Design the piece that holds a breather's filter on the floor of a wafer pod. All heights are from the pod's underside, upward.

A round spigot hangs from the floor: 19.5 mm outside, 15.5 mm bore, open end at 12 mm, widening upward by 0.6° a side. The floor itself starts at 23 mm. A filter disc, 18.5 mm across and 0.5 mm thick, lies against the spigot's end. Below is a 3 mm base plate with a 20.4 mm hole on the same axis.

Air flows both ways at up to 10 mbar, and none may pass round the filter. The pod is washed at 70 °C, and the filter is changed by hand with the base off. Four per pod make 80,000 a year.

An elastic sleeve can hold and seal without any other fastener. Its bore is 18.7 mm, 0.8 mm under the spigot, so it is stretched by about 4% and grips over 10 mm of length.

Inside, a raised bead stands under the spigot's rim. Its crest is at 11.9 mm where the filter's lower face is at 11.5 mm, so it presses the disc's edge with 0.4 mm of squeeze and closes the way round it.

A shoulder at 3 mm rests on the base plate, which keeps the sleeve from working down. The 20 mm nose below it passes into the plate's hole with 0.2 mm all round.

FKM rubber stands the washing. It is compression moulded and parted at its top face, away from the bead.

The part in build123d (millimetres):

```python
"""Port."""

from functools import cache
from build123d import *

WALL = 3
PORT_D = 24
PORT_TOP = 22
SPIGOT_D, SPIGOT_Z, VENT_D, FILTER_T, NOSE_D = 19.5, 12, 15.5, 0.5, 20
BEAD_H, PORT_SQUEEZE = 1.5, 0.4


@cache
def make_port():
    """A breather's grommet: it is stretched over the floor's spigot, and its bead presses the filter against it."""
    bore, vent, crest = SPIGOT_D / 2 - PORT_SQUEEZE, VENT_D / 2, SPIGOT_Z - FILTER_T + PORT_SQUEEZE
    bead = [(vent + 1.6, crest - BEAD_H), (vent + 1.2, crest), (vent + 0.3, crest), (vent, crest - BEAD_H)]
    with BuildPart() as port:
        with BuildSketch(Plane.XZ):
            Polygon((vent + 1.5, 0.5), (NOSE_D / 2, 0.5), (NOSE_D / 2, WALL), (PORT_D / 2 - 1, WALL), (PORT_D / 2, WALL + 3), (PORT_D / 2 + 0.3, PORT_TOP),
                    (bore + 0.1, PORT_TOP), (bore, crest - BEAD_H), *bead, (vent, 2), align=None)
        revolve()
    return port.part


result = make_port()
```
